- On the right thigh of a toy robot sits a small dark patch that should look bolted on. Design that patch.
- Sizes in mm; x counts outward from the robot's centre plane, z from the floor.
- The thigh's front is gently curved and leans back about 7 degrees. It rounds off above z 61.
- Under the patch, a ledge 1.6 proud of the skin has its top edge from x 17.6, z 46.9 to x 32.7, z 48.7. The patch should look as if it stands on it.
- Holes of about 2.35 run front to back at x 21.2, z 51 and x 27.4, z 54.6, each with a flat 5 behind the skin.
- Small children handle it: no sharp edges, and it may not come off.
- 100,000 a year are needed.

The patch is pure trim, so the questions are how it stays on and how it feels. I mould it in black ABS with two pegs of about 2.2 mm, pushed through the thigh and heat-staked on the flats inside. Nothing can be unscrewed from outside, and the second peg stops rotation.

The body is about 1.4 mm thick and follows the thigh, so its face ends 1.5 mm over the skin, just under the ledge's 1.6 mm. Its straight lower edge runs along the ledge with a gap of about 0.3 mm. The outline is about 14.3 mm wide and 11 mm high, with 1.8 mm corners and a 0.6 mm round along the front edge for small fingers.

The bolt is a 5.6 mm round eye that rises about 1.2 mm above the patch, with a 0.7 mm deep dish in its middle. Its face looks straight forward while the thigh curves away, so the rise grows from about 0.6 mm at the lower inner rim to 1.8 mm at the upper outer one. Everything draws straight forward.

The eye's rim is the first edge that a finger meets. Left bare, it would be a corner of about 96 degrees and miss the call for no sharp edges, so it has a 0.5 mm round. That takes up 0.45 mm of the eye's height, which fits even at the lower inner rim.

The model, in build123d:

```python
"""Thigh patch right, as it sits on the robot: at -x, with its front toward -y and its pegs staked. For the mould, staked = False gives the pegs straight."""

import math
from bisect import bisect
from functools import cache
from itertools import accumulate
from build123d import *

FRONT = -1
DRAFT = 1.5
PIN_DRAFT, CORE_DRAFT = 0.7, 0.6  # the patch's sides; its pegs
PAST = 1.5  # a lofted half runs this far past the seam, where the robot's front and rear shells part at y = 0
BED = 0.06  # gap under a piece of trim


def centred(n, *rows):
    """Rows (z, half width, front depth, rear depth) of a body on the centre line; n: 2 is an ellipse, 4 nearly square."""
    return tuple((z, -half, half, front, rear, n, 0) for z, half, front, rear in rows)


def beside(n, *rows):
    """Rows (z, from x, to x, front depth, rear depth[, slope across]) of a body to one side."""
    return tuple((*row[:5], n, row[5] if len(row) > 5 else 0) for row in rows)


CHIN_Z = 156.5
HELMET = centred(2.1, (CHIN_Z, 23, 18, 18), (158, 28, 23, 22.5), (160.5, 32.5, 27.5, 26.5), (165, 37, 32.5, 31), (170, 40.8, 36.3, 35), (181, 45.6, 41, 40), (192, 47.3, 43.2, 42.3),
                 (202, 47.4, 43.5, 43), (212, 46.3, 42.4, 42), (220, 44.3, 40.3, 40), (227, 41.3, 37.3, 37), (235.5, 35.7, 32, 32), (244, 27.5, 24, 24), (249, 18.5, 16, 16), (251.5, 10, 8.5, 8.5), (252.3, 4, 3, 3))
CHEST = centred(3.3, (104, 22, 28, 25), (106.5, 28.5, 34.5, 30), (109.5, 35.5, 37.3, 32), (113.5, 41, 38.3, 32.8), (119, 43.1, 38.6, 33), (127, 43.2, 38.2, 32.8), (135, 43.2, 36, 31.5),
                (143, 43.2, 31, 27.5), (149, 43.1, 23, 19), (153, 42.4, 14, 11.5), (155.2, 39.5, 6, 5))
THIGH = beside(2.6, (14, -12, 47, 40.4, 38.4), (20, -12, 46.9, 40.3, 38.3), (35, -12, 46.2, 39.3, 37.2, 0.08), (50, -12, 45.2, 37.5, 35.2, 0.2), (61.5, -12, 44.3, 36, 33.5, 0.27),
               (64, -11, 43, 34.8, 32.3, 0.27), (66.5, -8, 39, 30.5, 28, 0.27))
PATCH = ((17.8, 47.2), (32.4, 48.9, 0.5), (29.3, 58.6, 0.6), (17.8, 56.3))
PATCH_EYE, PATCH_EYE_D = (24.6, 52.8), 5.6
PEG_D, PEG_HOLE_D, PEG_L, STAKE_D, STAKE_H, SWELL_L = 2.2, 2.35, 5, 3.8, 0.8, 2.5  # heat-staked pegs of the black trim
PANE_PEG_L = {HELMET: 1, CHEST: 2.4}  # so much longer where they also hold a pane
PATCH_PEGS = ((21.2, 51), (27.4, 54.6))


def faired(rows, count=300):
    """Many rows on curves that pass through the given ones and never overshoot them."""
    steps = [math.hypot(b[0] - a[0], max(abs(v - u) for u, v in zip(a[1:5], b[1:5]))) for a, b in zip(rows, rows[1:])]
    rates = [[(v - u) / h for u, v in zip(a, b)] for a, b, h in zip(rows, rows[1:], steps)]
    slopes = [rates[0], *([2 * p * q / (p + q) if p * q > 0 else 0 for p, q in zip(a, b)] for a, b in zip(rates, rates[1:])), rates[-1]]
    starts, out = [0, *accumulate(steps)], []
    for i in range(count + 1):
        k = min(bisect(starts, s := starts[-1] * i / count), len(steps)) - 1
        t, h = (s - starts[k]) / steps[k], steps[k]
        out.append([(1 + 2 * t) * (1 - t) ** 2 * a + t * (1 - t) ** 2 * h * p + t * t * (3 - 2 * t) * b + t * t * (t - 1) * h * q for a, b, p, q in zip(rows[k], rows[k + 1], slopes[k], slopes[k + 1])])
    return out


def walled(fine, wall):
    """The rows that lie a wall further in, or further out if the wall is negative."""
    reach, way, out = abs(wall), math.copysign(1, wall), []
    low, high = fine[0][0] + wall * (1 if wall > 0 else 0.7), fine[-1][0] - wall * (1 if wall > 0 else 0.7)
    for row in fine[::2]:
        z = low + (high - low) * (row[0] - fine[0][0]) / (fine[-1][0] - fine[0][0])
        near = [(r, math.sqrt(max(reach ** 2 - (r[0] - z) ** 2, 0))) for r in fine if abs(r[0] - z) <= reach + 1e-6] or [(row, reach)]
        x0, x1, front, rear = (sign * way * min(way * sign * r[i] - rise for r, rise in near) for i, sign in ((1, -1), (2, 1), (3, 1), (4, 1)))
        if x1 - x0 > 1.8 and min(front, rear) > 0.3:
            out.append([z, x0, x1, front, rear, *row[5:]])
    return out


def stations(fine, count):
    """The rows to loft through, at even steps along the outline: a loft through few or uneven ones bulges."""
    run = [0, *accumulate(math.hypot(b[0] - a[0], max(abs(v - u) for u, v in zip(a[1:5], b[1:5]))) for a, b in zip(fine, fine[1:]))]
    for i in range(count + 1):
        k = min(bisect(run, s := run[-1] * i / count), len(fine) - 1) - 1
        yield [a + (b - a) * (s - run[k]) / (run[k + 1] - run[k]) for a, b in zip(fine[k], fine[k + 1])]


@cache
def unit_outline(n):
    """Thirteen evenly spaced points on half a superellipse of size 1, and their spacing."""
    fine = [(math.copysign(abs(math.cos(t)) ** (2 / n), math.cos(t)), round(math.sin(t), 12) ** (2 / n)) for t in (k * math.pi / 400 for k in range(401))]
    run = [0, *accumulate(math.dist(a, b) for a, b in zip(fine, fine[1:]))]
    spots = [(min(bisect(run, s := run[-1] * k / 12), 400) - 1, s) for k in range(13)]
    return [[a + (b - a) * (s - run[i]) / (run[i + 1] - run[i]) for a, b in zip(fine[i], fine[i + 1])] for i, s in spots], run[-1] / 12


def half_section(row, side, drop):
    """One half of a body's outline at a row. It leans in from the seam for draft, and drops by so much for each millimetre of depth."""
    z, x0, x1, front, rear, n, tilt = row
    depth, half, (unit, step) = (front if side == FRONT else rear) + PAST, (x1 - x0) / 2, unit_outline(round(n, 2))
    lean = min(math.tan(math.radians(DRAFT)) * depth, 0.4 * half)
    points = [Vector(x0 + half + x, side * y, z + tilt * x - drop * y) for x, y in (((half - lean * v) * u, depth * v - PAST) for u, v in unit)]
    ways = [Vector(-lean, way * side * depth, -tilt * lean - way * drop * depth) * step for way in (1, -1)]
    return Wire([Edge.make_spline(points, ways, parameters=list(range(13)), scale=False), Edge.make_line(points[-1], points[0])])


@cache
def form(rows, side, wall=0.0):
    """The front or rear half of a smooth body; with a wall, the room in it; with a negative one, the half grown by as much."""
    fine, middle, half = faired(rows), (rows[-1][0] + rows[0][0]) / 2, (rows[-1][0] - rows[0][0]) / 2
    through = stations(walled(fine, wall) if wall else fine, 24 if len(rows) > 2 else 1)
    return Solid.make_loft([half_section(row, side, math.tan(math.radians(DRAFT)) * (row[0] - middle) / half) for row in through])


def skin_y(solid, x, z, side=FRONT):
    """Where a body's outside lies at a place (x, z)."""
    return side * max(side * point.Y for point, _ in solid.find_intersection_points(Axis((x, 0, z), (0, 1, 0))))


def grown(corners, grow):
    """The corners of an outline that lies so much further out."""
    ends = [(Vector(*a[:2]), Vector(*b[:2]), a[2] if len(a) > 2 else 0) for a, b in zip(corners, corners[1:] + corners[:1])]
    normal = lambda a, b, bow, way: (b - a).normalized().rotate(Axis.Z, -90 + way * 2 * math.degrees(math.atan(2 * bow / (b - a).length)))
    normals = [(normal(*ends[k - 1], 1), normal(*ends[k], -1)) for k in range(len(ends))]
    points = [end[0] + (m + n) * (grow / (1 + m.dot(n))) for end, (m, n) in zip(ends, normals)]
    radii = [bow and (b - a).length ** 2 / 8 / bow + bow / 2 + grow for a, b, bow in ends]
    return [(p.X, p.Y, r and r - math.copysign(math.sqrt(r ** 2 - (q - p).length ** 2 / 4), r)) for p, q, r in zip(points, points[1:] + points[:1], radii)]


def outline(corners, radius=1.0, grow=0.0):
    """A face of lines and arcs with rounded corners."""
    corners = grown(corners, grow)
    with BuildSketch() as face:
        with BuildLine():
            for a, b in zip(corners, corners[1:] + corners[:1]):
                SagittaArc(a[:2], b[:2], -a[2]) if a[2] else Line(a[:2], b[:2])
        make_face()
        if radius:
            fillet(face.vertices(), radius)
    return face.face()


def drawn(corners, start, end, radius=1.0, grow=0.0, draft=DRAFT, plane=Plane.XY):
    """An outline drawn along z from start to end; it narrows on the way by the draft."""
    if not draft:
        return Solid.extrude(plane.offset(start) * outline(corners, radius, grow), plane.z_dir * (end - start))
    less = abs(end - start) * math.tan(math.radians(draft))
    return Solid.make_loft([plane.offset(at) * outline(corners, radius, g).outer_wire() for at, g in ((start, grow), (end, grow - less))], True)


def prism(corners, y0, y1, radius=1.0, grow=0.0, draft=DRAFT):
    """The same for an outline in x and z, from y0 to y1."""
    return drawn(corners, -y0, -y1, radius, grow, draft, Plane.XZ)


def layer(rows, side, corners, high, low=BED, radius=1.0, grow=0.0, edge=0.0):
    """What lies between two heights over a body, inside an outline in x and z; its top edge may be rounded."""
    deep = max(row[3 if side == FRONT else 4] for row in rows) + abs(high) + 1
    with BuildPart() as pad:
        add(form(rows, side, -high) & prism(corners, side * deep / 8, side * deep, radius, grow + deep * 0.008, PIN_DRAFT))
        if edge:
            fillet(pad.faces().sort_by(Axis.Y)[0 if side == FRONT else -1].edges(), edge)
        add(form(rows, side, -low), mode=Mode.SUBTRACT)
    return pad.part.solid()


def rod(start, end, d, draft=0.0):
    """A round pin of diameter d at its start, which widens by the draft toward its end."""
    way = Vector(end) - Vector(start)
    plane = Plane(start, z_dir=way)
    return Solid.make_cone(d / 2, d / 2 + way.length * math.tan(math.radians(draft)), way.length, plane) if draft else Solid.make_cylinder(d / 2, way.length, plane)


def rod_y(x, z, y0, y1, d, draft=0.0):
    return rod((x, y0, z), (x, y1, z), d, draft)


@cache
def peg_seats(rows, places):
    """Each peg's x, z, the skin's y and the y of the flat that its head is staked on."""
    return [(x, z, y, y + PEG_L + PANE_PEG_L.get(rows, 0)) for x, z in places for y in [round(skin_y(form(rows, FRONT), x, z), 1)]]


def pegs(rows, places, high, staked):
    """Pegs on the back of a piece of trim: with their heads and swollen to fill their holes, or as moulded and longer by as much."""
    tail = (STAKE_H * STAKE_D ** 2 + SWELL_L * PEG_HOLE_D ** 2) / (PEG_D - 0.1) ** 2 - SWELL_L
    stems = [(rod_y(x, z, y - 6, seat + (STAKE_H / 2 if staked else tail), PEG_D + 0.15, -CORE_DRAFT) & form(rows, FRONT, -high / 2)).solid() for x, z, y, seat in peg_seats(rows, places)]
    return stems + [rod_y(x, z, seat, seat + run, d) for x, z, _, seat in peg_seats(rows, places) for run, d in ((STAKE_H, STAKE_D), (-SWELL_L, PEG_HOLE_D)) if staked]


@cache
def make_patch_left(staked=True):
    x, z = PATCH_EYE
    y = skin_y(form(THIGH, FRONT), x, z)
    with BuildPart() as eye:
        add(rod_y(x, z, y - 2.7, y + 3, PATCH_EYE_D, 6))
        fillet(eye.edges().sort_by(Axis.Y)[0], 0.5)  # the rim, which a finger meets first
        add(form(THIGH, FRONT, -0.75), mode=Mode.SUBTRACT)
    with BuildPart() as patch:
        add(layer(THIGH, FRONT, PATCH, 1.5, BED, 1.8, 0, 0.6))
        add(eye.part.solid())  # the round eye
        add(rod_y(x, z, y - 2, y - 3, PATCH_EYE_D - 3.2, 35), mode=Mode.SUBTRACT)
        add(pegs(THIGH, PATCH_PEGS, 1.2, staked))
    return patch.part


staked = True

result = make_patch_left(staked).mirror(Plane.YZ)
```
